This is the outer length of a quadcopter's folding arm, between a hinge and a motor pod. Measured from its hinge end, a 35.1 mm socket covers the first 50 mm and is bonded; the pod's 35.1 mm socket runs from 215 to 245 mm, where the tube ends. Horizontal M3 bolts cross it at 38, 222 and 235 mm. M2.5 screws enter from below at 47 mm and from above at 240 mm. The rotor lifts with up to 80 N, 290 mm from the hinge end. Inside run power and signal leads with a 15.6 x 8 mm plug, and slack that waves up to 15 mm off the axis. Rain gets in. Yearly need: 400.

The sockets fix a 35 mm outside and a length of 245 mm. The leads fix the inside: waves 15 mm off the axis need a bore of at least 30 mm, and a 2 mm wall leaves 31 mm.

At the mouth of the hinge's socket the bending is 80 x 240 = 19.2 N m. The section modulus is 1,619 mm³, so the stress is 12 MPa. Carbon-fibre phenolic laminate carries that easily at little weight, and it comes as ready tube that only needs sawing.

A jig places the holes. The three 3.4 mm bolt holes run horizontally, so they lie at mid-height, where lift causes almost no bending stress. The two screw holes are 2.9 mm and pierce one wall only. The lower one lies just inside the hinge's socket, where the stress at its edge may reach 3 x 12 = 36 MPa. A third 2.9 mm hole in the underside, 205 mm from the hinge end, drains the tube just before the pod's socket.

The model, in build123d:

```python
"""Outer tube. z runs along the arm from the fold, and the tube's hinge end lies at z = 20; +y is up."""

from functools import cache
from build123d import *

MOTOR_R = 600
FOLD_R = 290
CLEAR = {2: 2.4, 2.5: 2.9, 3: 3.4, 4: 4.5}
TUBE_D = 35
TUBE_WALL = 2
POD_TUBE_END = -45
TUBE_DRAIN = -85
OUTER_SEAT = 20
OUTER_BOLT = 58
RING_SCREW = 67
POD_BOLTS = (-55, -68)
POD_LOCATOR = -50
HANG = (Align.CENTER, Align.CENTER, Align.MAX)


def half_section(outside, bore=None):
    """The sketch that a round piece is revolved from."""
    inside = bore or [(0, outside[0][1]), (0, outside[-1][1])]
    with BuildSketch(Plane.XZ) as section:
        Polygon(*[(d / 2, z) for d, z in (inside + outside[::-1])[::-1]], align=None)
    return section.sketch


def bore(d, depth):
    """A flat-bottomed hole down from each of the present locations."""
    Cylinder(d / 2, depth, align=HANG, mode=Mode.SUBTRACT)


def tube(d, wall, start, end):
    return half_section([(d, start), (d, end)], [(d - 2 * wall, start), (d - 2 * wall, end)])


def side_of(turn, radius, z):
    """A plane that touches a round piece at z, turned from its top (+y) toward +x; its x axis runs along the piece."""
    out = Vector(0, 1, 0).rotate(Axis.Z, -turn)
    return Plane(out * radius + Vector(0, 0, z), x_dir=(0, 0, 1), z_dir=out)


POD_Z = MOTOR_R - FOLD_R  # the rotor's axis, along the arm from the fold


@cache
def make_outer_tube():
    with BuildPart() as arm:
        revolve(tube(TUBE_D, TUBE_WALL, OUTER_SEAT, POD_Z + POD_TUBE_END), Axis.Z)
        with Locations(*[side_of(90, 0, z) for z in (OUTER_BOLT, *(POD_Z + x for x in POD_BOLTS))]):
            Hole(CLEAR[3] / 2)
        with Locations(side_of(180, TUBE_D / 2, RING_SCREW), side_of(0, TUBE_D / 2, POD_Z + POD_LOCATOR)):
            bore(CLEAR[2.5], 2 * TUBE_WALL)
        with Locations(side_of(180, TUBE_D / 2, POD_Z + TUBE_DRAIN)):  # drain
            bore(CLEAR[2.5], 2 * TUBE_WALL)
    return arm.part


result = make_outer_tube()
```
